The body straddles a rail (foot 26 x 3 mm, web 19.5 mm wide and 18 mm high) and holds eight 17 x 7 mm track rollers with inner rings 8 mm high. From bed, centre plane and mid-length, roller centres are 13 mm up, 18.75 mm out, at ±10.5 and ±31.5 mm along; the left row shifts 0.25 mm either way. Axles enter from below. Right ones have 7.48 mm heads, 3.2 to 9 mm up, and M5 tips reaching 25 mm. Left ones have 7.48 mm journals, 6 to 9 mm up, above 8 mm hexagons turned by a spanner from the left, and 4.48 mm stems reaching 26.4 mm, locked by M4 screws 22.5 mm up. A load plate takes four M5 screws, 38 x 80 mm, 10 mm deep. End caps take M3 screws 16 mm out, 21.5 mm up. Rollers push 670 N outward, 330 N axially. Room: 66 mm wide, 32 high. Yearly: 10,000.

One extrusion in 6063-T6 gives roof, legs and roller channels together; pockets, openings and holes are then machined.

The roller channel is 7.5 mm high, with 3.5 mm radii at its back. A 19.5 mm keyseat cutter enters through the 25 mm tunnel and cuts one pocket per roller, leaving ribs that tie ledge to roof. The pocket roof, 17 mm up, locates the inner rings. The cutter's neck needs a 6 mm slot in the ledge. This is narrower than the 7.5 mm axle hole, so the ledge still wraps the axle by about 250°.

Under the left leg an 88 mm long opening, cut to 6.3 mm above the bed, admits the spanner. The ledge left there is 2.5 mm thick, of which 2.3 mm bears above the hole's chamfer: 670 / (7.5 × 2.3) = 39 MPa of bearing pressure.

The top face is 29 mm up, so the blind axle holes stay closed. The load threads are tapped 11.2 mm deep and end above the rollers.

CAD program (FreeCAD, mm):

```python
"""Carriage body."""

import math
import FreeCAD as App
import Part
from FreeCAD import Vector

EDGE_R = 0.4
SHAFT_PITCH = 16.5
SHAFT_Z = 13
BODY_L, TOP_W, LEG_W = 100, 60, 58
TOP_Z, STEP_Z, UNDER_Z = 29, 19, 3
TOP_CHAMFER, LEG_CHAMFER = 1.7, 2
FLUTE_PITCH, FLUTE_W, FLUTE_DEPTH, FLUTE_ANGLE = 18, 7, 0.5, 35
LOAD_PITCH, LOAD_THREAD = (38, 80), 5  # load face: four ISO 261 M5 threads
LOAD_TAP_DEPTH = 11.2  # takes 10 of screw; the thread ends in the roof, so that no screw reaches a roller
TUNNEL_W, TUNNEL_Z, TUNNEL_R = 25, 19, 1
REBATE_W, REBATE_H = 27, 1  # clears the rail's foot
CHANNEL_W, CHANNEL_Z, CHANNEL_H, CHANNEL_R = 46, 9, 7.5, 3.5  # roller channels in both legs, as extruded; their radius is the ribs' root
POCKET_D, POCKET_X, POCKET_Z = 19.5, 18, 8.8  # one pocket of a keyseat cutter for each roller, with ribs between
ENTRY_W = 6  # slot in the ledge for the cutter's neck
SPANNER_L, SPANNER_Z = 88, 6.3  # opening under the left leg, through which a spanner reaches the eccentrics
DRILL_POINT, THREAD_LEAD = 140, 0.3
THREAD_PITCH = {3: 0.5, 4: 0.7, 5: 0.8}
ROLLER_REACH = 10.5
RING_W = 8
ROW_COUNT, ROLLER_PITCH = 4, 21
JOURNAL_D = 7.5
STEM_D = 4.5
AXLE_CHAMFER = 0.2
AXLE_THREAD = 5
AXLE_TAP_DEPTH = 9.2
STEM_REAM_DEPTH, STEM_DRILL_DEPTH, REAM_STOCK = 9.7, 10.2, 0.2
LOCK_THREAD = 4
LOCK_Z = 22.5
CAP_SCREW_PITCH = 32
CAP_SCREW_Z = 21.5
CAP_THREAD = 3
CAP_TAP_DEPTH = 5.5
AXLE_X = SHAFT_PITCH / 2 + ROLLER_REACH
SHOULDER_Z = SHAFT_Z - RING_W / 2
ROOF_Z = SHOULDER_Z + RING_W
LOAD_HOLES = [(i * LOAD_PITCH[0] / 2, j * LOAD_PITCH[1] / 2) for i, j in ((-1, -1), (1, -1), (1, 1), (-1, 1))]
ROLLER_YS = [(k - (ROW_COUNT - 1) / 2) * ROLLER_PITCH for k in range(ROW_COUNT)]
FIXED_AXLES = [(AXLE_X, y) for y in ROLLER_YS]
ECCENTRICS = [(-AXLE_X, y) for y in ROLLER_YS]
CAP_HOLES = [(i * CAP_SCREW_PITCH / 2, CAP_SCREW_Z) for i in (-1, 1)]
BODY_ENDS = [App.Placement(Vector(0, 0, 0), App.Rotation(Vector(0, 0, 1), turn))
             * App.Placement(Vector(0, -BODY_L / 2, 0), App.Rotation(Vector(1, 0, 0), 90)) for turn in (0, 180)]
ROOF = App.Placement(Vector(0, 0, ROOF_Z), App.Rotation(Vector(1, 0, 0), 180))


def point_length(d, angle):
    return d / 2 / math.tan(math.radians(angle / 2))


def tap_drill(thread):
    return thread - THREAD_PITCH[thread]


def pilot_depth(thread, tap_depth):
    return tap_depth + 1.5 * THREAD_PITCH[thread]


def rounded_face(corners):
    """A face in the XZ plane from corners (x, z, radius); only right angles can have a radius."""
    edges = []
    for k, (x, z, r) in enumerate(corners):
        last_x, last_z, _ = corners[k - 1]
        next_x, next_z, next_r = corners[(k + 1) % len(corners)]
        p, q = Vector(x, 0, z), Vector(next_x, 0, next_z)
        to_last = (Vector(last_x, 0, last_z) - p).normalize()
        to_next = (q - p).normalize()
        if r:
            middle = p + (to_last + to_next) * (r * (1 - math.sqrt(0.5)))
            edges.append(Part.Arc(p + to_last * r, middle, p + to_next * r).toShape())
        edges.append(Part.makeLine(p + to_next * r, q - to_next * next_r))
    return Part.Face(Part.Wire(edges))


def turned(*points):
    """A solid of revolution about Z from a profile of (radius, z) points."""
    profile = [Vector(r, 0, z) for r, z in points]
    return Part.Face(Part.makePolygon(profile + profile[:1])).revolve(Vector(0, 0, 0), Vector(0, 0, 1), 360)


def countersunk_hole(r, lead, depth):
    """A plain hole from z = 0 downward with a 90 degree countersink."""
    return turned((0, 0), (0, -depth), (r, -depth), (r, -lead), (r + lead, 0))


def blind_thread(thread, depth, sink_angle=90):
    """A tapped blind hole from z = 0 downward: countersink, thread, pilot and drill point."""
    r, core, pilot = thread / 2, tap_drill(thread) / 2, pilot_depth(thread, depth)
    return turned((0, 0), (0, -pilot - point_length(2 * core, DRILL_POINT)), (core, -pilot), (core, -depth),
                  (r, -depth), (r, -point_length(2 * THREAD_LEAD, sink_angle)), (r + THREAD_LEAD, 0))


def stem_hole():
    """A reamed blind hole from z = 0 downward: chamfer, bore, pilot and drill point."""
    r, core = STEM_D / 2, (STEM_D - REAM_STOCK) / 2
    return turned((0, 0), (0, -STEM_DRILL_DEPTH - point_length(2 * core, DRILL_POINT)), (core, -STEM_DRILL_DEPTH),
                  (core, -STEM_REAM_DEPTH), (r, -STEM_REAM_DEPTH), (r, -AXLE_CHAMFER), (r + AXLE_CHAMFER, 0))


def carriage_outline():
    """The outline that body and end caps share: its right half, from the bottom up."""
    top, leg = TOP_W / 2, LEG_W / 2
    return [(leg - LEG_CHAMFER, UNDER_Z), (leg, UNDER_Z + LEG_CHAMFER), (leg, STEP_Z),
            (top, STEP_Z + top - leg), (top, TOP_Z - TOP_CHAMFER), (top - TOP_CHAMFER, TOP_Z)]


def body_section():
    tunnel, rebate, channel = TUNNEL_W / 2, REBATE_W / 2, CHANNEL_W / 2
    flute, slope = FLUTE_PITCH / 2, FLUTE_DEPTH / math.tan(math.radians(FLUTE_ANGLE))
    half = [
        (tunnel, TUNNEL_Z, TUNNEL_R),
        (tunnel, CHANNEL_Z + CHANNEL_H, EDGE_R),
        (channel, CHANNEL_Z + CHANNEL_H, CHANNEL_R),
        (channel, CHANNEL_Z, CHANNEL_R),
        (tunnel, CHANNEL_Z, EDGE_R),
        (tunnel, UNDER_Z + REBATE_H, EDGE_R),
        (rebate, UNDER_Z + REBATE_H, EDGE_R),
        (rebate, UNDER_Z, EDGE_R),
    ]
    half += [(x, z, 0) for x, z in carriage_outline()]
    half += [
        (flute + FLUTE_W / 2, TOP_Z, 0),
        (flute + FLUTE_W / 2 - slope, TOP_Z - FLUTE_DEPTH, 0),
        (flute - FLUTE_W / 2 + slope, TOP_Z - FLUTE_DEPTH, 0),
        (flute - FLUTE_W / 2, TOP_Z, 0),
    ]
    return rounded_face(half + [(-x, z, r) for x, z, r in reversed(half)])


body = body_section().translated(Vector(0, -BODY_L / 2, 0)).extrude(Vector(0, BODY_L, 0))

# Roller pockets; their roof sets the height of the rollers
r = POCKET_D / 2
slot = Part.Wire([
    Part.makeLine(Vector(-POCKET_X, -r, POCKET_Z), Vector(POCKET_X, -r, POCKET_Z)),
    Part.Arc(Vector(POCKET_X, -r, POCKET_Z), Vector(POCKET_X + r, 0, POCKET_Z), Vector(POCKET_X, r, POCKET_Z)).toShape(),
    Part.makeLine(Vector(POCKET_X, r, POCKET_Z), Vector(-POCKET_X, r, POCKET_Z)),
    Part.Arc(Vector(-POCKET_X, r, POCKET_Z), Vector(-POCKET_X - r, 0, POCKET_Z), Vector(-POCKET_X, -r, POCKET_Z)).toShape(),
])
pocket = Part.Face(slot).extrude(Vector(0, 0, ROOF_Z - POCKET_Z))
body = body.cut([pocket.translated(Vector(0, y, 0)) for y in ROLLER_YS])
entry = Part.makeBox(2 * AXLE_X, ENTRY_W, POCKET_Z, Vector(-AXLE_X, -ENTRY_W / 2, 0))
body = body.cut([entry.translated(Vector(0, y, 0)) for y in ROLLER_YS])
body = body.cut(Part.makeBox(LEG_W, SPANNER_L, SPANNER_Z, Vector(-LEG_W, -SPANNER_L / 2, 0)))

# Axle holes, in line: reamed H7 in the ledges; in the roof tapped on the right and reamed H7 on the left
# Each ledge hole is turned over about the axis that puts its seam in the entry slot
for row, z, axis in ((FIXED_AXLES, UNDER_Z, Vector(0, 1, 0)), (ECCENTRICS, SPANNER_Z, Vector(1, 0, 0))):
    ledge = App.Placement(Vector(0, 0, z), App.Rotation(axis, 180))
    hole = countersunk_hole(JOURNAL_D / 2, AXLE_CHAMFER, POCKET_Z - z).transformed(ledge.toMatrix())
    body = body.cut([hole.translated(Vector(x, y, 0)) for x, y in row])
hole = blind_thread(AXLE_THREAD, AXLE_TAP_DEPTH, DRILL_POINT).transformed(ROOF.toMatrix())
body = body.cut([hole.translated(Vector(x, y, 0)) for x, y in FIXED_AXLES])
hole = stem_hole().transformed(ROOF.toMatrix())
body = body.cut([hole.translated(Vector(x, y, 0)) for x, y in ECCENTRICS])
side = App.Placement(Vector(-TOP_W / 2, 0, LOCK_Z), App.Rotation(Vector(0, 1, 0), -90))
hole = countersunk_hole(LOCK_THREAD / 2, THREAD_LEAD, TOP_W / 2 - AXLE_X).transformed(side.toMatrix())
body = body.cut([hole.translated(Vector(0, y, 0)) for y in ROLLER_YS])

# Threads for the load and for the caps
hole = countersunk_hole(LOAD_THREAD / 2, THREAD_LEAD, LOAD_TAP_DEPTH)
body = body.cut([hole.translated(Vector(x, y, TOP_Z)) for x, y in LOAD_HOLES])
hole = Part.makeCylinder(tap_drill(LOAD_THREAD) / 2, TOP_Z - SHAFT_Z)
body = body.cut([hole.translated(Vector(x, y, SHAFT_Z)) for x, y in LOAD_HOLES])
hole = blind_thread(CAP_THREAD, CAP_TAP_DEPTH)
body = body.cut([hole.transformed((end * App.Placement(Vector(x, z, 0), App.Rotation())).toMatrix())
                 for end in BODY_ENDS for x, z in CAP_HOLES])

result = body.removeSplitter()
Part.show(result)
```
